The front element of an f/2 lens must be pressed onto the stack behind it by a ring that everybody will see through the front. From the element's vertex, measured backward: its face has a convex radius of 30 mm and is 26.95 mm across; the barrel offers an M33 x 0.5 internal thread from 0.9 to 2.9 mm, then a 33.2 mm relief to 3.8 mm; and a trim ring with a 32.4 mm opening covers the thread from 0.5 mm. The ring is tightened to 0.1 N m, must pass a 25 mm beam and send as little stray light as possible into the glass. Yearly need: 20,000.

A threaded ring gives an even push all round: 0.1 N m on a 33 mm thread makes about 0.1 / (0.2 x 0.033) = 15 N. I turn it from 6061 aluminium and black anodise it.

It touches the glass on a cone between 27 and 25.2 mm diameter, which lies along the 30 mm radius and leaves the 25 mm beam clear. The ring is 2.4 mm high and fills the 2 mm of barrel thread. Its front ends 0.3 mm below the trim ring, so the two never bear on each other.

A smooth funnel would throw light into the lens. The bore instead opens in eight steps, 0.4 mm wide and 0.2 mm high, to 31.6 mm.

There are no spanner slots in the visible face. A rubber cup turns the ring, which 0.1 N m allows, and thread locker holds it.

CAD program (CadQuery, mm):

```python
"""Front retainer.

The solid's origin is the middle of its rear face, 3.2 mm behind the front element's vertex, and z points to the front.
The heights listed below have another zero, which puts that vertex at 46.8.
"""

from math import sqrt
import cadquery as cq

STEPS, STEP_W, STEP_H, MOUTH_D, Z_STEPS = 8, 0.4, 0.2, 25.2, 46
FRONT_THREAD = 33
FRONT_D, MIDDLE_D, REAR_D = 27, 23.5, 28
GLASS = {1: (FRONT_D, (46.8, 30, None), (43, 90, 25.2)),  # n 1.773
         2: (MIDDLE_D, (42.8, 18.1, None), (38.9, 38, 21.8)),  # n 1.773
         3: (MIDDLE_D, (37.5, 59, None), (36.5, 15.3, 18.6)),  # n 1.785
         4: (MIDDLE_D, (23.6, -54, 20), (22.1, 23.5, None)),  # n 1.581, cemented to the next
         5: (MIDDLE_D, (22.1, 23.5, None), (16.4, -37.2, None)),  # n 1.883
         6: (REAR_D, (11.9, -17.5, 24), (10.7, -27.1, None))}  # n 1.883


def glass_z(number, side, d):
    """Height of an element's front (1) or rear (2) face at diameter d."""
    vertex, radius, land = GLASS[number][side]
    return vertex - radius * (1 - sqrt(1 - (min(d, land or d) / 2 / radius) ** 2))


def seat(number, side, *diameters):
    return [(d, glass_z(number, side, d)) for d in diameters]


def wall(d, *heights):
    return [(d, z) for z in heights]


FRONT_RETAINER = (wall(FRONT_THREAD, glass_z(1, 1, FRONT_D), Z_STEPS),
                  seat(1, 1, FRONT_D, MOUTH_D) + [(MOUTH_D + 2 * STEP_W * (k + side), Z_STEPS - STEP_H * (STEPS - k)) for k in range(STEPS) for side in (0, 1)]
                  + [(MOUTH_D + 2 * STEP_W * STEPS, Z_STEPS)])


def rear(section):
    return section[0][0][1]


section = FRONT_RETAINER

corners = [(d / 2, z - rear(section)) for d, z in section[0] + section[1][::-1]]

result = cq.Workplane("XZ").polyline(corners).close().revolve(360, (0, 0, 0), (0, 1, 0))
```
